In an ion analyser this block covers a flat membrane pack of 100 × 36 mm, feeds eluent into it and washes its outer face with water; 1,600 are needed a year, and no metal ions may reach the liquid. From the centre of the face that meets the pack, the pack's 0.5 mm eluent holes are at x = ±40, y = 0, its 1.2 mm wash holes at x = ±24, y = −5, and 3 mm dowels at (−46, 5) and (46, −5). Ten M3 clamp screws of 500 N each stand at x = 0, ±22 and ±44, y = ±13.5, and four mounting screws at x = ±36, y = ±13.5, all through 9 mm bars along both long edges of the outer face; four tubes of 1/16 inch arrive there in 10-32 coned fittings with 8 mm heads, whose tubes need a stop 11 mm deep.

PPSU gives off no metal ions, stands up to alkaline eluent and machines cleanly, so the block is milled from plate.

The tubes' stop lies 11 mm deep and needs a floor under it, which makes the block 14 mm thick. From there 0.5 mm bores run the last 3 mm to the eluent holes; the wash ports have 1.2 mm bores.

The wash chamber is a slot of 64 × 14 mm, 0.5 mm deep. It covers the pack's wash holes, but ends 8 mm short of the eluent holes' centres, so the two liquids stay apart. To the screw holes it leaves a land of 4.8 mm. Ten screws press with 5 kN on about 2,600 mm², or 1.9 MPa.

All four ports lie on the middle line, in the 18 mm strip between the clamp bars. The reamed dowel holes are 0.02 mm over size, so the block slides on without play that matters at a 0.5 mm bore.

The model, in build123d:

```python
"""Suppressor block. The eluent's ports lie beyond the chamber's ends, over the feed holes of the membrane pack.
The origin is the centre of the outer face, and z points to the pack, which lies on the face at z = 14; x and y are the brief's."""

import math
from build123d import *

X, Y, Z = Vector(1, 0, 0), Vector(0, 1, 0), Vector(0, 0, 1)
ORIGIN = (0, 0, 0)
PITCH = {3: 0.5, 4: 0.7, 4.83: 0.794, 5: 0.8, 6: 1, 6.35: 0.907, 8: 2, 10: 1, 20: 1.5}
CLEAR = {3: 3.4, 4: 4.5, 5: 5.5}
PIN_FIT = 0.02
PORT, PORT_THREAD, PORT_DEEP, PORT_PILOT, PORT_FLOOR = 4.83, 4.5, 5.7, 1.65, 11  # coned port: thread, cone, and a pilot whose floor stops the tube; as shallow as the cone's cutter needs
PORT_CONE = 40
PASSAGE, PASSAGE_REACH = 1.2, 13  # the finest drill that reaches through a port
SUPPRESSOR = (100, 36, 14)
SUPPRESSOR_SCREWS = (72, 27)
CLAMP_SCREWS = 5
CLAMP_PITCH = 22
SUPPRESSOR_DOWEL, SUPPRESSOR_DOWELS = (3, 16), (92, 10)
CHAMBER = (64, 14, 0.5)
REGENERANT_X = 24
ELUENT_X = 40
ELUENT_BORE = 0.5


def seat(at, way=Z, across=None):
    """A place whose z points along way."""
    way = Vector(way)
    return Plane(at, x_dir=across or (Y if abs(way.X) > 0.9 else X), z_dir=way).location


def around(x, y, z=0, at=ORIGIN):
    """The corners of a rectangle x by y (or x by z, y by z) about at."""
    a, b, c = at
    return sorted({(a + i * x / 2, b + j * y / 2, c + k * z / 2) for i in (-1, 1) for j in (-1, 1) for k in (-1, 1)})


def pins(points, way, d, length, mode=Mode.ADD):
    with Locations(*[seat(p, way) for p in points]):
        Cylinder(d / 2, length, align=(Align.CENTER, Align.CENTER, Align.MIN), mode=mode)


def holes(points, way, d, depth):
    pins(points, way, d, depth, Mode.SUBTRACT)


def core_of(d):
    return round((d - PITCH[d]) * 20) / 20


def tapped(points, way, d, depth, drilled=None):
    holes(points, way, d, depth)
    holes(points, way, core_of(d), drilled or depth + 3 * PITCH[d])


def cone_depth(r):
    """How far under a port's face its cone has that radius."""
    return PORT_DEEP + (core_of(PORT) / 2 - r) / math.tan(math.radians(PORT_CONE / 2))


def ports(points, way, reach=PASSAGE_REACH, passage=PASSAGE):
    """10-32 ports for 1/16 inch tube: the cone closes the nut's nose on the tube, which stands on the pilot's floor."""
    tapped(points, way, PORT, PORT_THREAD, PORT_DEEP)
    with Locations(*[seat(Vector(p) + way * PORT_DEEP, way) for p in points]):
        Cone(core_of(PORT) / 2, PORT_PILOT / 2, cone_depth(PORT_PILOT / 2) - PORT_DEEP, align=(Align.CENTER, Align.CENTER, Align.MIN), mode=Mode.SUBTRACT)
    holes(points, way, PORT_PILOT, PORT_FLOOR)
    holes(points, way, passage, reach)


def make_slab(size):
    with BuildPart() as slab:
        Box(*size, align=(Align.CENTER, Align.CENTER, Align.MIN))
    return slab.part


def suppressor_clamps(z=0):
    return [p for k in range(CLAMP_SCREWS) for p in around(0, SUPPRESSOR_SCREWS[1], at=((k - (CLAMP_SCREWS - 1) / 2) * CLAMP_PITCH, 0, z))]


def suppressor_dowels(z=0, flipped=False):
    """They stand across the corners, so that the membrane pack goes on only with its feed holes toward this block."""
    corners = around(*SUPPRESSOR_DOWELS, at=(0, 0, z))
    return corners[1:3] if flipped else corners[::3]


def suppressor_half(thick):
    """Its regenerant chamber looks up at the membranes."""
    with BuildPart() as half:
        add(make_slab((*SUPPRESSOR[:2], thick)))
        with BuildSketch(Plane.XY.offset(thick)):
            SlotOverall(*CHAMBER[:2])
        extrude(amount=-CHAMBER[2], mode=Mode.SUBTRACT)
        holes(around(*SUPPRESSOR_SCREWS) + suppressor_clamps(), Z, CLEAR[3], thick)
    return half.part


thick = SUPPRESSOR[2]
with BuildPart() as half:
    add(suppressor_half(thick))
    ports(around(2 * ELUENT_X, 0), Z, thick, ELUENT_BORE)
    ports(around(2 * REGENERANT_X, 0), Z, thick)
    holes(suppressor_dowels(flipped=True), Z, SUPPRESSOR_DOWEL[0] + PIN_FIT, thick)

result = half.part
```
